- Front half of a toy robot's white left forearm and hand, seen and handled by children.
- Datum: shoulder centre, on the seam; x outward, z up, y forward from the seam. Sizes in mm.
- Upper arm: a tang 3 thick, centred on the seam, with a 5.5 hole at (27.3, −11.5). Its rounded body, up to 8.5 deep each side, sinks into the forearm's top, and the two must turn together.
- Claws: a plate 1.6 thick, 20.2 long and 13.6 wide, centred on the seam, underside at (33.6, −33.6), outer end 14° down. Below it hang two fingers, 6.3 further out and 3.3 each side of the seam, and a thumb 6.4 further in, all 6.3 across at the root. They must not pull out.
- Rear half: meets on the seam. Its 2.6 screws come from behind at (27.3, −11.5) and (35, −25); the second has a socket 5.1 across and 1 deep.
- 100,000 a year.

The shell traps both neighbours as it closes, so two screws hold the whole arm. It is an ABS moulding, parted on the seam, with 1.6 mm walls. The forearm swells 13.5 mm forward and the hand 11.5 mm.

At the upper screw, a 5.3 mm peg passes right through the tang's hole, and the boss behind it bears on the tang's face. The opening at the top follows the upper arm's rounded body with 0.2 mm of clearance. That shape, with the clamped tang, makes the two turn together.

The claws' plate lies in a groove 1.8 mm high, cut at the same 14° tilt, and a rib in the hand holds it. The openings below are only 0.4 mm wider than the fingers and thumb are at their roots, so the wider plate can't pass.

The lower boss ends in a 4.9 mm spigot, 1 mm long, which lines up the seam at the hand. Both screws cut their thread in cored holes in this half, so none shows from the front.

The part in build123d (millimetres):

```python
"""Left arm front. Here y points back, so this half lies toward -y."""

import functools
import math
from bisect import bisect
from itertools import accumulate
from build123d import *

THIN = 1.6  # walls
DRAFT, RIB_DRAFT = 0.7, 0.6
RELIEF, BEVEL = 0.6, 1  # depth of the recesses in the skin; width of their sloping edges
FIT = 0.1  # gap at each face of a trapped piece
LEAD_IN = 0.3  # chamfer on pegs and bores
PILOT, CLEAR, BOSS_D, WELL_D, TUBE_D = 2.1, 2.9, 5.2, 5.6, 8.4
SPIGOT = 1  # a boss enters the other half so far
SEAT = SPIGOT + THIN  # from the seam to the screw's head
TANG_T = 1.5
UPPER_ARM = [(5, 9), (11, 10.3), (17, 8.8), (22, 4.6), (24, -2), (21, -8.5), (14, -10.6), (7, -8.5), (3, 0)]
UPPER_ARM_PEAK, UPPER_ARM_DEPTH = (16, 0), 8.5
FOREARM = [(20.5, 4.3), (27.5, 4.6), (34, -0.4), (38.7, -7.5), (40.1, -14.8), (36.8, -21), (30, -25), (22, -25.4), (15.7, -22.8), (11, -16.3), (10.6, -9), (15.5, -2.5)]
FOREARM_PEAK, FOREARM_DEPTH = (25, -10), 13.5
HAND = [(31, -13), (38.5, -16), (43.9, -23), (46.6, -31), (46, -37.8), (43.2, -40.6), (36.5, -41.6), (32.4, -39.9), (28.4, -39.7), (23.3, -36.5), (21.8, -31), (22.1, -24), (25, -17)]
HAND_PEAK, HAND_DEPTH = (35, -30), 11.5
STRIPE, STRIPE_W = [(26.9, 0), (30.4, -1.9), (33.3, -4.6), (35.5, -8), (36.9, -11.8)], 2.4
KNUCKLE = [(42, -22.5), (44.3, -27.3), (41.8, -27.5), (40.2, -24.3)]
ARM_SCREW, HAND_SCREW = (27.3, -11.5), (35, -25)
CLAW_AT, CLAW_TILT, CLAW_PLATE = (33.6, -33.6), 14, (19.6, 13)  # plate inside the hand, less 0.3 all round
FINGER = [(0, 0, 3.15), (-0.1, -6, 2.8), (-0.8, -11.5, 2), (-1.9, -16, 0.75)]  # shift, height and radius of its rings
THUMB = [(0, 0, 3.15), (0.1, -5, 2.8), (0.6, -9.5, 2.05), (1.5, -13.5, 0.8)]
FINGER_AT, THUMB_AT = (6.3, 3.3), (-6.4, 0)
FRONT = Plane.XZ
PLAN = Plane.XY


def both(half):
    """A symmetric outline from its right half."""
    return [*half, *((-x, y) for x, y in reversed(half) if x)]


def swell(n, wide, high, steps, lean):
    """Even steps along a quarter of a superellipse of fullness n, from its foot to its crown, as shares of its width and height; it leans in from the foot, for draft."""
    turns = [k * math.pi / 400 for k in range(201)]
    fine = [(math.cos(t) ** (2 / n) * (1 - math.tan(math.radians(lean)) * high / wide * math.sin(t) ** (2 / n)), math.sin(t) ** (2 / n)) for t in turns]
    run = [0, *accumulate(math.hypot((b[0] - a[0]) * wide, (b[1] - a[1]) * high) for a, b in zip(fine, fine[1:]))]
    spots = [(bisect(run, s := run[-1] * k / steps) - 1, s) for k in range(steps)]
    return [tuple(a + (b - a) * (s - run[i]) / (run[i + 1] - run[i]) for a, b in zip(fine[i], fine[i + 1])) for i, s in spots]


def contour(points, inset=0):
    """A closed curve through points, moved inward by inset."""
    curve = Edge.make_spline([Vector(*p) for p in points], periodic=True)
    if not inset:
        return curve
    turn = inset * math.copysign(1, sum(a[0] * b[1] - a[1] * b[0] for a, b in zip(points, points[1:] + points[:1])))
    spots = [k / (2 * len(points)) for k in range(2 * len(points))]
    return Edge.make_spline([curve @ t + Vector(0, 0, turn).cross(curve % t) for t in spots], periodic=True)


def pillow(plane, points, peak, height, n, inset=0, past=0.5):
    """A smooth half body that swells from an outline to its peak, on either side of the plane. With inset: the same under its skin, reaching past the plane."""
    rim, peak, way, high = contour(points, inset), Vector(*peak), math.copysign(1, height), abs(height) - inset
    wide, past = min((Vector(*p) - peak).length for p in points), past * (inset > 0)
    rings = [Wire([rim.scale(s, about=peak).moved(Pos(0, 0, way * (h * (high + past) - past)))]) for s, h in swell(n, wide, high, 10 if n < 4 else 14, 1.5)]
    return Solid.make_loft([plane * ring for ring in rings])


def prism(plane, sketch, start, end, draft=0):
    """A sketch drawn out from start to end along the plane's normal; with draft it grows on its way."""
    with BuildPart() as body:
        with BuildSketch(plane.offset(start)):
            add(sketch)
        extrude(amount=abs(end - start), dir=plane.z_dir * math.copysign(1, end - start), taper=-draft)
    return body.part


def post(plane, at, d, start, end, draft=DRAFT):
    """A boss, pin or hole, d across at start; with draft it grows toward end."""
    base = Plane(plane.from_local_coords((*at, start)), z_dir=plane.z_dir * math.copysign(1, end - start))
    if not draft:
        return Solid.make_cylinder(d / 2, abs(end - start), base)
    return Solid.make_cone(d / 2, d / 2 + abs(end - start) * math.tan(math.radians(draft)), abs(end - start), base)


def peg(plane, at, d, start, end):
    """A pin with a lead-in at its end."""
    long = abs(end - start)
    profile = [(0, 0), (d / 2, 0), (d / 2, long - LEAD_IN), (d / 2 - LEAD_IN, long), (0, long)]
    return Plane(plane.from_local_coords((*at, start)), z_dir=plane.z_dir * math.copysign(1, end - start)) * turned(profile)


def hole(plane, at, d, start, end, draft=0):
    """A hole with a lead-in at its mouth; with draft it narrows toward its end."""
    deep = abs(end - start)
    profile = [(0, -0.2), (d / 2 + LEAD_IN + 0.2, -0.2), (d / 2, LEAD_IN), (d / 2 - deep * math.tan(math.radians(draft)), deep), (0, deep)]
    return Plane(plane.from_local_coords((*at, start)), z_dir=plane.z_dir * math.copysign(1, end - start)) * turned(profile)


def grown(points, grow):
    """A polygon's corners, anticlockwise, with each side moved outward."""
    if sum(a[0] * b[1] - a[1] * b[0] for a, b in zip(points, points[1:] + points[:1])) < 0:
        points = points[::-1]
    corners = [Vector(*p) for p in points]
    normals = [(b - a).normalized().cross(Vector(0, 0, 1)) for a, b in zip(corners, corners[1:] + corners[:1])]
    return [p + (m + n) * (grow / (1 + m.dot(n))) for p, m, n in zip(corners, normals[-1:] + normals, normals)]


def figure(points, grow=0, radius=0, bows=()):
    """A polygon, grown outward, with rounded corners; the points named in bows are the middles of arcs."""
    corners = grown(points, grow)
    bowed = [any((p - Vector(*b)).length < 1e-6 for b in bows) for p in grown(points, 0)]
    edges = []
    for k, p in enumerate(corners):
        after, beyond = (k + 1) % len(corners), (k + 2) % len(corners)
        if not bowed[k]:
            edges.append(Edge.make_three_point_arc(p, corners[after], corners[beyond]) if bowed[after] else Edge.make_line(p, corners[after]))
    with BuildSketch() as outline:
        add(Face(Wire(edges)))
        if radius:
            fillet(outline.vertices(), radius)
    return outline.sketch


def oblong(x0, x1, y0, y1, radius=0):
    return figure([(x0, y0), (x1, y0), (x1, y1), (x0, y1)], radius=radius)


def turned(profile, axis=Axis.Z):
    """A profile of (radius, height) turned about z, or one of (x, radius) about x."""
    with BuildPart() as body:
        with BuildSketch(FRONT):
            add(figure(profile))
        revolve(axis=axis)
    return body.part


def band(points, width):
    """The outline of a strip along a line of points, with pointed ends."""
    path = [Vector(*p) for p in points]
    ways = [(b - a).normalized() for a, b in zip(path, path[1:])]
    sides = [(u + v).cross(Vector(0, 0, width / 2 / (1 + u.dot(v)))) for u, v in zip(ways[:1] + ways, ways + ways[-1:])]
    corners = [path[0] - ways[0] * width / 3, *(p + s for p, s in zip(path, sides)), path[-1] + ways[-1] * width / 3, *(p - s for p, s in zip(path[::-1], sides[::-1]))]
    return [(p.X, p.Y) for p in corners]


def depth(body, plane, at):
    """How far a body, or its mirror image, stands out from the plane at a place."""
    for x in (at[0] + 0.01, -at[0] - 0.01):
        if hits := body.find_intersection_points(Axis(plane.from_local_coords((x, at[1], 0)), plane.z_dir)):
            return max(abs(plane.to_local_coords(point).Z) for point, _ in hits)
    return 0


def bevelled(plane, points, low, high, bevel, way):
    """A polygon's prism, whose sides slope outward by bevel between two skins."""
    def ring(grow, height):
        corners = grown(points, grow)
        sides = [[a + (b - a) * k / 4 for k in range(5)] for a, b in zip(corners, corners[1:] + corners[:1])]
        return Wire([Edge.make_spline([plane.from_local_coords((p.X, p.Y, way * height((p.X, p.Y)))) for p in side], parameters=[0, 1, 2, 3, 4]) for side in sides])

    half = bevel / 2
    return Solid.make_loft([ring(-half, lambda at: -8), ring(-half, lambda at: depth(low, plane, at) - 0.15), ring(half, lambda at: depth(high, plane, at) + 0.15), ring(half, lambda at: 55)], ruled=True)


def sunk(plane, points, skin, way=1):
    """What a recess takes off a skin; skin gives the body at a depth under it."""
    return bevelled(plane, points, skin(RELIEF), skin(0), BEVEL, way) - skin(RELIEF)


def well(plane, at, way, seat=SEAT, grow=0, d=WELL_D):
    """The hollow in which a screw's head lies, in the half on that side of the plane."""
    return post(plane, at, d + 2 * grow, way * (seat - grow), way * 45)


def screw_holes(plane, at, way, meet=SPIGOT):
    """The socket for the other half's boss, and the hole for the screw's shank."""
    return [post(plane, at, BOSS_D - 0.3 + 2 * FIT, way * meet, way * (meet - 2 * SPIGOT), 0), post(plane, at, CLEAR, way * (meet - 1), way * (meet + THIN + 1), 0)]


def spigot(plane, at):
    """The end of a boss, which enters the other half."""
    return peg(plane, at, BOSS_D - 0.3, 0.5, -SPIGOT)


def pilot(plane, at, start, end, d=PILOT):
    """A cored hole for a tapping screw."""
    return hole(plane, at, d, start, end, RIB_DRAFT)


@functools.cache
def bulb(way, inset=0):
    return pillow(FRONT, UPPER_ARM, UPPER_ARM_PEAK, way * UPPER_ARM_DEPTH, 2.4, inset)


CLAWS = Pos(CLAW_AT[0], 0, CLAW_AT[1]) * Rot(0, CLAW_TILT, 0)


def claw_outline(grow=0):
    long, wide = CLAW_PLATE
    return figure(both([(wide / 2, long / 2), (wide / 2, 0), (wide / 4, -long / 2)]), grow, 1.5).rotate(Axis.Z, -90)


def arm_form(way, inset=0):
    with BuildPart() as body:
        add(forearm(way, inset))
        add(hand(way, inset))
    return body.part


@functools.cache
def forearm(way, inset=0):
    return pillow(FRONT, FOREARM, FOREARM_PEAK, way * FOREARM_DEPTH, 2.4, inset)


@functools.cache
def hand(way, inset=0):
    return pillow(FRONT, HAND, HAND_PEAK, way * HAND_DEPTH, 2.8, inset)


def arm_notches(way):
    """Openings in the seam for the upper arm and the claws."""
    notches = [bulb(way, -0.2), CLAWS * prism(PLAN, claw_outline(0.3 + FIT), -FIT, THIN + FIT)]
    for (x, y), shift in ((FINGER_AT, -0.1), (THUMB_AT, 0.1)):
        with BuildSketch() as mouth:
            with Locations((x + shift, 0)):
                SlotOverall(2 * (y + FINGER[0][2]) + 0.41, 2 * FINGER[0][2] + 0.4, rotation=90) if y else Circle(THUMB[0][2] + 0.2)
        notches.append(CLAWS * prism(PLAN, mouth.sketch, 0, -10))
    return notches


def arm_shell(way):
    with BuildPart() as room:
        add(arm_form(way, THIN))
        add(post(FRONT, ARM_SCREW, TUBE_D - 0.6 * (way > 0), way * TANG_T, way * 20), mode=Mode.SUBTRACT)
        add(post(FRONT, HAND_SCREW, BOSS_D if way > 0 else TUBE_D, -way, way * 20), mode=Mode.SUBTRACT)
        add(CLAWS * prism(FRONT, oblong(-0.7, 0.7, -10, 6.5), -way, way * 20, RIB_DRAFT), mode=Mode.SUBTRACT)  # holds the claws' plate
    with BuildPart() as shell:
        add(arm_form(way))
        add([sunk(FRONT, line, functools.partial(skin, way), way) for line, skin in ((band(STRIPE, STRIPE_W), forearm), (KNUCKLE, hand))], mode=Mode.SUBTRACT)
        add(room.part, mode=Mode.SUBTRACT)
        add(arm_notches(way), mode=Mode.SUBTRACT)
        if way > 0:
            add([peg(FRONT, ARM_SCREW, BOSS_D + 0.1, TANG_T, -TANG_T), spigot(FRONT, HAND_SCREW)])
            add([pilot(FRONT, ARM_SCREW, -TANG_T, FOREARM_DEPTH - 2), pilot(FRONT, HAND_SCREW, -SPIGOT, HAND_DEPTH - 2.2)], mode=Mode.SUBTRACT)
        else:  # screw wells
            add([well(FRONT, ARM_SCREW, -1, TANG_T + THIN), post(FRONT, ARM_SCREW, CLEAR, 0, -10, 0)], mode=Mode.SUBTRACT)
            add([well(FRONT, HAND_SCREW, -1), *screw_holes(FRONT, HAND_SCREW, -1)], mode=Mode.SUBTRACT)
    return shell.part


@functools.cache
def make_left_arm_front():
    return arm_shell(1)


result = make_left_arm_front()
```
